On a lift that travels up and down at 160 mm/s, one bracket must carry the moving end of a drag chain, a junction box, a cord's connector and that cord's clamp. Measure from the lift plate's left edge, rear face and lower edge. The plate is 25 mm thick and has M5 threads in its left edge, 19 mm forward of the rear face, at heights 47 and 71 mm. The chain is 48 mm wide and its end 41 mm. That end bears on a face 118 mm left, its middle 83 mm behind the rear face, with two M4 fasteners 18 mm apart at 62 mm height. On the inner side of that face go the connector, 102 mm back with M4 fasteners at 43 and 69 mm, and the clamp, 32 mm back with one M4 at 49 mm. The box needs two M4 fasteners 50 mm apart, centred 60 mm left at 54 mm height. Allow 50 N from the chain, up or down; 200 a year.

Everything hangs to the left of and behind the lift plate, so one strip is bent twice. A short flange lies on the plate's edge, a web runs 118 mm outward, and a tail turns back by 112 mm. The chain bolts to the tail's outside, and connector and clamp to its inside. The box sits on the web.

The strip is 3 mm stainless steel 304, laser-cut and 55 mm high. The chain's pull twists the web, because it acts about 85 mm behind it: 3 × 50 × 85 / (55 × 3²) = 26 N/mm². Bending adds only about 4 N/mm², as the web stands on edge.

Seven 4 mm holes take pressed-in M4 studs, hardened ones for stainless sheet, as ordinary studs do not clinch in 304. Each fitting then goes on with nuts from its own side, with no screw head under its neighbour. Two 5.5 mm holes fit the plate's M5 threads.

The model, in FreeCAD:

```python
"""Column chain bracket. Carries the chain's moving end outside; inside, the lift's junction box and the connector and clamp of the arm's cord.

x = 0 is the lift plate's left edge, y = 0 the web's rear face, 2 mm forward of the plate's, and z = 0 the strip's lower edge, 36 mm above the plate's.
The places among the constants are the whole machine's: there the plate's left edge is at x = -75, its rear face at y = 516 and its lower edge at z = 150.
"""

import FreeCAD as App
import Part
from FreeCAD import Vector

CLEARANCE = {3: 3.4, 4: 4.5, 5: 5.5, 6: 6.6}
ADAPTER_W = 150
CHAIN_STUD_AT = 40
CHAIN_STUDS = 18
BRACKET_T = 3
COLUMN_CHAIN_Y = 599
COLUMN_CHAIN_TO = 252
ARM_BRACKET_TOP, ARM_BRACKET_H, ARM_BRACKET_WEB_Y, ARM_BRACKET_TIP, ARM_BRACKET_L = 241, 55, 514, -193, 112
ARM_BRACKET_SCREWS, ARM_BRACKET_SCREW_Y = (197, 221), 497
CONNECTOR_HOLES = 26
JUNCTION_HOLES = 50
LIFT_JUNCTION_X = -135
LIFT_JUNCTION_Z = 204
CORD_Z = 206
CORD_CONNECTOR_Y = 618
CORD_CLAMP_Y = 548
CORD_CLAMP_OFFSET = 7
RIGHT = Vector(1, 0, 0)
LEFT = Vector(-1, 0, 0)
FAR = Vector(0, 1, 0)
UP = Vector(0, 0, 1)
SIDES = (-1, 1)


def drilled(shape, points, out, d, depth):
    return shape.cut([Part.makeCylinder(d / 2, depth, Vector(*p), out * -1) for p in points])


def folded(corners, thickness):
    """The section of a bent sheet about its middle line, with an inside radius of one thickness.

    The bends are square.
    """
    corners = [Vector(x, y, 0) for x, y in corners]
    ways = [(b - a).normalize() for a, b in zip(corners, corners[1:])]
    first = UP.cross(ways[0]) * (thickness / 2)
    last = UP.cross(ways[-1]) * (thickness / 2)
    faces = []
    for s in SIDES:
        edges = []
        at = corners[0] + first * s
        for corner, a, b in zip(corners[1:-1], ways, ways[1:]):
            centre = corner + (b - a) * (1.5 * thickness)
            radius = 1.5 * thickness - s * a.cross(b).z * thickness / 2
            start, end = centre - b * radius, centre + a * radius
            middle = centre + (a - b).normalize() * radius
            edges.append(Part.LineSegment(at, start).toShape())
            edges.append(Part.Arc(start, middle, end).toShape())
            at = end
        edges.append(Part.LineSegment(at, corners[-1] + last * s).toShape())
        faces.append(edges)
    right, left = faces
    tip = Part.LineSegment(corners[-1] - last, corners[-1] + last).toShape()
    root = Part.LineSegment(corners[0] + first, corners[0] - first).toShape()
    return Part.Face(Part.Wire([*right, tip, *reversed(left), root]))


def across(centre):
    return [centre + s * CHAIN_STUDS / 2 for s in SIDES]


STUD_D = 4
ARM_BRACKET_Z = ARM_BRACKET_TOP - ARM_BRACKET_H
ARM_BRACKET_REACH = ARM_BRACKET_TIP + ADAPTER_W / 2
ARM_BRACKET_LINE = [(-BRACKET_T / 2, -23), (-BRACKET_T / 2, -BRACKET_T / 2), (ARM_BRACKET_REACH + BRACKET_T / 2, -BRACKET_T / 2), (ARM_BRACKET_REACH + BRACKET_T / 2, ARM_BRACKET_L)]
ARM_BRACKET_STUDS = [(y - ARM_BRACKET_WEB_Y, COLUMN_CHAIN_TO - CHAIN_STUD_AT - ARM_BRACKET_Z) for y in across(COLUMN_CHAIN_Y)]
CORD_STUDS = [(CORD_CONNECTOR_Y - ARM_BRACKET_WEB_Y, CORD_Z - ARM_BRACKET_Z + s * CONNECTOR_HOLES / 2) for s in SIDES]
CORD_CLAMP_STUD = (CORD_CLAMP_Y - ARM_BRACKET_WEB_Y, CORD_Z - CORD_CLAMP_OFFSET - ARM_BRACKET_Z)
JUNCTION_STUDS = [(LIFT_JUNCTION_X + ADAPTER_W / 2 + s * JUNCTION_HOLES / 2, LIFT_JUNCTION_Z - ARM_BRACKET_Z) for s in SIDES]

p = folded(ARM_BRACKET_LINE, BRACKET_T).extrude(UP * ARM_BRACKET_H)
p = drilled(p, [(0, ARM_BRACKET_SCREW_Y - ARM_BRACKET_WEB_Y, z - ARM_BRACKET_Z) for z in ARM_BRACKET_SCREWS], RIGHT, CLEARANCE[5], BRACKET_T)
p = drilled(p, [(ARM_BRACKET_REACH, y, z) for y, z in [*ARM_BRACKET_STUDS, *CORD_STUDS, CORD_CLAMP_STUD]], LEFT, STUD_D, BRACKET_T)
p = drilled(p, [(x, 0, z) for x, z in JUNCTION_STUDS], FAR, STUD_D, BRACKET_T)

result = p
Part.show(result)
```
